An upright lead screw hangs from a bearing beside a mast. This part sits on the mast's end and holds that bearing. The datum is the screw's axis.

- Mast: 20 × 20 mm profile, centred 40 mm from the axis, with an M5 thread in its end. It must not turn on the part.
- Bearing: 608 (8 × 22 × 7 mm), put in from the mast's side. Its outer ring must have almost no end play.
- A steel ring, 1.5 mm thick, shuts the bearing in. It has three 3.2 mm holes on a 30 mm circle, one of them toward the mast.
- The screw's end carries a 12 mm washer and a screw head, which turn with it and must be reached from above.
- Thrust along the axis: the carriage's weight all the time, 150 N when driven hard, and 250 N either way for a moment in a stall.
- 50 pieces a year, indoors.

The part is a short arm from mast to bearing. I cut it from 10 mm acrylic sheet by laser, 42 × 82 mm. The thickness comes from the bearing: 7 mm of seat and a 3 mm shoulder behind it.

The worst case is a stall that pushes the screw upward. It bends the arm at the mast's screw hole, where 9 mm of thickness and 36.5 mm of width remain: 250 × 40 / (36.5 × 9² / 6) = 20 MPa. Acrylic stands that for a moment; the lasting load is only the carriage's weight.

The mast's pocket, 20.3 mm square and 1 mm deep, and the bearing seat are milled from the same face in one set-up, so their 40 mm distance holds. Cutting the seat's depth from that face also keeps the bearing flush under its ring, whatever the sheet's real thickness.

A 17 mm hole through the shoulder clears the turning washer and lets a key in from above. Three M3 threads take the ring's screws.

The part in CadQuery (millimetres):

```python
"""Top plate, drawn upside down: the screw's axis is x = y = 0, the upper face is z = 0, and z points down toward the mast."""

import cadquery as cq

PROFILE = 20
MAST_TO_SCREW = 40
CORNER_R = 3
SEAT_DEPTH = 1  # locates a profile's end
SEAT_PLAY = 0.3
SEAT_R = 1.6
THRUST_SHEET = 10  # the sheet's thickness
TOP_PLATE = (42, 82)
CLEAR = {2: 2.4, 3: 3.2, 4: 4.5, 5: 5.5}  # clearance holes
LEAD_IN = 0.3
B608 = (8, 12.5, 22, 7)
BEARING_SHOULDER = 17
RETAINER = (26, 30, 3.75)  # ring, circle of its three screws, radius of their ears


def profile_seat():
    """The room for a profile's end, below z = 0."""
    return (
        cq.Workplane("XY")
        .box(PROFILE + SEAT_PLAY, PROFILE + SEAT_PLAY, SEAT_DEPTH, centered=(True, True, False))
        .edges("|Z")
        .fillet(SEAT_R)
        .translate((0, 0, -SEAT_DEPTH))
    )


seats = [(0, MAST_TO_SCREW)]

plate = (
    cq.Workplane("XY")
    .center(0, MAST_TO_SCREW / 2)
    .rect(*TOP_PLATE)
    .extrude(THRUST_SHEET)
    .edges("|Z")
    .fillet(CORNER_R)
)
for x, y in seats:
    plate = plate.cut(profile_seat().translate((x, y, THRUST_SHEET)))

# the rims of the profile's seat and of the bearing's seat
seat_rims = cq.selectors.BoxSelector(
    (-15, -15, THRUST_SHEET - 0.1), (15, MAST_TO_SCREW + 15, THRUST_SHEET + 0.1)
)

result = (
    plate.faces(">Z")
    .workplane(origin=(0, 0, THRUST_SHEET))
    .pushPoints(seats)
    .hole(CLEAR[5])
    .faces(">Z")
    .workplane(origin=(0, 0, THRUST_SHEET))
    .cboreHole(BEARING_SHOULDER, B608[2], B608[3])  # seat of a 608 bearing, H7
    .faces(">Z")
    .edges(seat_rims)
    .chamfer(LEAD_IN)
    .faces(">Z")
    .workplane(origin=(0, 0, THRUST_SHEET))
    .polarArray(RETAINER[1] / 2, 90, 360, 3)
    .hole(3)  # M3
)
```
